Inside a robot's helmet this part carries the face display and three small sensors. Datum: the neck's axis at the top of its boss.

- Boss: flat, 66 mm square, four M5 screws on a 42 mm square, driven from above. The head's cables come up in the middle through a snap bushing for a 28 mm hole.
- Display: its back lies 85 ahead of the axis and its middle 75 up. M3 threads at ±40 across and ±50 up. Its flat lead leaves 46 below its middle, toward the rear.
- Display driver, 60 × 54, behind the display's middle: M3 at ±25 and ±22.
- Camera, radar and depth camera, each 22 × 15, in the display's plane, 178 up, at 0 and ±28 across. They stick on with tape.
- Lamp boards leave 160 mm of width.
- Load: 0.23 kg, in any position of the robot. This includes a black mask, 140 × 216, stuck on the display's front.
- 120 a year.

Everything here mounts on two planes, one level on the neck and one upright behind the display. One L of 2 mm 5052 aluminium, laser-cut and bent once, gives both.

It is 92 mm wide: the display's holes at ±40 keep 4.3 mm of metal to the edge, and the lamp boards stay far off. The upright leg rises 187 mm, just past the sensor boards. The foot reaches back 38 mm behind the neck's axis, so all four M5 screws hold it.

The 28 mm hole for the cable bushing lies between those screws. A 14 mm hole lets the display's flat lead through to the driver. The driver stands on four self-clinching standoffs, pressed in, so it is screwed on from behind without nuts. Each sensor has an 8 mm hole for its lead.

The load is small. With the robot lying down, it and the upright leg's own 0.09 kg, together 3.1 N at 86 mm, bend the 92 × 2 mm section with 4.3 MPa. The aluminium stays bare, since the display and its mask hide it behind the helmet's clear visor.

CAD program (CadQuery, mm):

```python
"""Head bracket, drawn where it sits in the robot: z is up from the floor, and the face looks toward -y. The brief's datum is at (0, 5, 1385)."""

import cadquery as cq

NECK_Y = 5
CLEAR = {3: 3.4, 4: 4.5, 5: 5.5, 6: 6.6, 8: 9}  # clearance holes, ISO 273 medium
STANDOFF_HOLE = 4.2
BUSHING_HOLE = 28


def corners(x, y, at=(0, 0)):
    """Four places at plus and minus x and y about a middle."""
    return [(at[0] + a * x, at[1] + b * y) for b in (-1, 1) for a in (1, -1)]


HEAD_Z = 1380
HEAD_SEAT = 5
HEAD_HOLES = corners(21, 21)
BRACKET_THICK = 2
BEND_RADIUS = 2
FACE_Y = -80
FACE_Z = 1460
FACE_HOLES = corners(40, 50)
FACE_DRIVER = ((0, 0), (60, 54), corners(25, 22))
EYE_Z = 1563
SENSE_X = 28

EYES = [(x, EYE_Z - FACE_Z) for x in (0, SENSE_X, -SENSE_X)]
FACE_PLANE = cq.Plane(origin=(0, FACE_Y, FACE_Z), xDir=(-1, 0, 0), normal=(0, 1, 0))  # the front of the head bracket, looking back

foot = HEAD_Z + HEAD_SEAT
inner_y, inner_z = FACE_Y + BRACKET_THICK, foot + BRACKET_THICK
bracket = (
    cq.Workplane("YZ")
    .polyline([
        (NECK_Y + 38, foot),
        (FACE_Y, foot),
        (FACE_Y, EYE_Z + 9),
        (inner_y, EYE_Z + 9),
        (inner_y, inner_z),
        (NECK_Y + 38, inner_z),
    ])
    .close()
    .extrude(92 / 2, both=True)
    .edges(cq.selectors.NearestToPointSelector((0, inner_y, inner_z)))
    .fillet(BEND_RADIUS)
    .edges(cq.selectors.NearestToPointSelector((0, FACE_Y, foot)))
    .fillet(BEND_RADIUS + BRACKET_THICK)
)

bracket = (
    bracket.copyWorkplane(cq.Workplane("XY", origin=(0, NECK_Y, foot)))
    .pushPoints(HEAD_HOLES)
    .circle(CLEAR[5] / 2)
    .cutBlind(BRACKET_THICK)
    .copyWorkplane(cq.Workplane("XY", origin=(0, NECK_Y, foot)))
    .circle(BUSHING_HOLE / 2)
    .cutBlind(BRACKET_THICK)
)

for diameter, places in ((CLEAR[3], FACE_HOLES), (STANDOFF_HOLE, FACE_DRIVER[2]), (14, [(0, -46)]), (8, EYES)):
    bracket = (
        bracket.copyWorkplane(cq.Workplane(FACE_PLANE))
        .pushPoints(places)
        .circle(diameter / 2)
        .cutBlind(BRACKET_THICK)
    )

result = bracket
```
